A 5.94 mm stainless plunger slides through the wall of an aluminium air-motor body, pushed by a piston about three times a second. I need the piece that guides it and keeps its O-ring in place. Each pump has two, so 800 a year.

Measure from the seat at the bottom of a 24 mm wide, 4.5 mm deep recess in the body's end face; nothing may stand above that face. Below the seat the hole is tapped 1/2-20 for 17.5 mm, then continues at 11.45 mm diameter to a step at 19.9 mm. Beyond the step lies the O-ring's space, 9.2 mm across and 2.6 mm long, open toward you. Close it without squeezing the ring endways. Air is up to 8.6 bar, damp and lightly oiled at best. A socket spanner must reach it.

Guide, retainer and screw can be one turned piece. Brass C360 runs well against stainless with little oil and cuts quickly from 16 mm hexagon bar, which supplies the spanner flats without milling. The pieces are tumbled to take off burrs.

The head is 4 mm high, so it lies 0.5 mm below the body's face. Under it a 2.5 mm relief, 10.7 mm in diameter, lets the thread run out and the head sit flat.

The thread ends at 15 mm and tapers to a 10 mm nose, which clears the 11.45 mm hole. The nose stops 19.8 mm below the seat, 0.1 mm short of the step. The head therefore takes the tightening load, and the O-ring's space is closed but not crushed.

The 6 mm bore runs the full 23.8 mm, about four plunger diameters. That keeps the plunger straight with only 0.06 mm of play.

The model, in CadQuery:

```python
"""Plunger bushing. Its nose shuts the O-ring's gland."""

import math
import cadquery as cq

UNF_1_2_D = 12.7
HOUSING_END = 61
SPIGOT = 8
PLUNGER_D = 6
GLAND_AT = 42
GLAND_W = 2.6
BUSHING_THREAD, BUSHING_NOSE, BUSHING_HEX, BUSHING_RELIEF, BUSHING_SINK = 15, 10, (16, 4), (10.7, 2.5), (24, 4.5)  # its head lies below the housing's face
BUSHING_SEAT = HOUSING_END + SPIGOT - BUSHING_SINK[1]
BUSHING_TIP = GLAND_AT + GLAND_W + 0.1 - BUSHING_SEAT


r, tip = UNF_1_2_D / 2, BUSHING_TIP
shank = (
    cq.Workplane("XZ")
    .polyline([
        (0, 0),
        (BUSHING_RELIEF[0] / 2, 0),
        (BUSHING_RELIEF[0] / 2, -BUSHING_RELIEF[1]),
        (r, -BUSHING_RELIEF[1]),
        (r, -BUSHING_THREAD),
        (BUSHING_NOSE / 2, BUSHING_NOSE / 2 - r - BUSHING_THREAD),
        (BUSHING_NOSE / 2, tip),
        (0, tip),
    ])
    .close()
    .revolve(360, (0, 0, 0), (0, 1, 0))
)
bushing = (
    cq.Workplane("XY")
    .polygon(6, BUSHING_HEX[0] / math.cos(math.pi / 6))
    .extrude(BUSHING_HEX[1])
    .union(shank)
    .faces(">Z")
    .workplane(origin=(0, 0, 0))
    .hole(PLUNGER_D)
)

result = bushing
```
